Two small ornaments finish the ball-shaped elbow of an antique-style kitchen tap, one on top and one at the back.
- Each sits on a flat 9.6 mm across with a blind M5 hole, tapped 7.7 mm deep.
- The rear one may stand out no more than 32 mm from its flat, because of the wall behind the tap.
- They carry no working load, but they get knocked and wiped, and people will try to turn them.
- They are seen from every side and plated with the rest of the tap.
- Splashes and cleaners; no water pressure.
- We need 24,000 a year.

It is round and seen from all sides, so it is turned whole from C360 free-cutting brass bar, stud included. That leaves no seam and needs no die.

The M5 stud is 6.5 long, 1.2 short of the tapped depth, so the base closes on its flat before the stud bottoms. A relief behind the thread lets the shoulder seat fully. Thread compound holds it against curious fingers.

The base is 9.2 across, just inside the 9.6 flat. Above it the stem narrows to 6 and widens again under a ball 13.2 across. The whole stands 21.2 high, well inside the 32 mm behind the tap. The curves are open to a turning tool, and the ball's smooth end is easy to wipe.

The model, in CadQuery:

```python
"""Finial."""

from math import sqrt
import cadquery as cq

FINIAL_THREAD = 5
FINIAL_PITCH = 0.8
FINIAL_STUD = 6.5
KNOB_R, KNOB_Z = 6.6, 14.6
RELIEF_W, RELIEF_DEEP = 1.6, 0.75  # thread reliefs, for a pitch of 1


def stud(d, end, shoulder, pitch=1):
    """Profile of a male thread from its chamfered end to a relief at its shoulder."""
    way = 1 if shoulder > end else -1
    root, relief = d / 2 - RELIEF_DEEP * pitch, shoulder - way * RELIEF_W * pitch
    return [(root, end), (d / 2, end + way * RELIEF_DEEP * pitch), (d / 2, relief), (root, relief), (root, shoulder)]


finial = (
    cq.Workplane("XZ")
    .moveTo(0, -FINIAL_STUD)
    .polyline(stud(FINIAL_THREAD, -FINIAL_STUD, 0, FINIAL_PITCH), includeCurrent=True)
    .lineTo(4.6, 0)
    .lineTo(4.6, 0.6)
    .radiusArc((3, 4.5), 6)
    .radiusArc((4.6, 8.2), 6)
    .lineTo(4.6, KNOB_Z - sqrt(KNOB_R**2 - 4.6**2))
    .radiusArc((0, KNOB_Z + KNOB_R), -KNOB_R)
    .close()
    .revolve(360, (0, 0), (0, 1))
)

result = finial
```
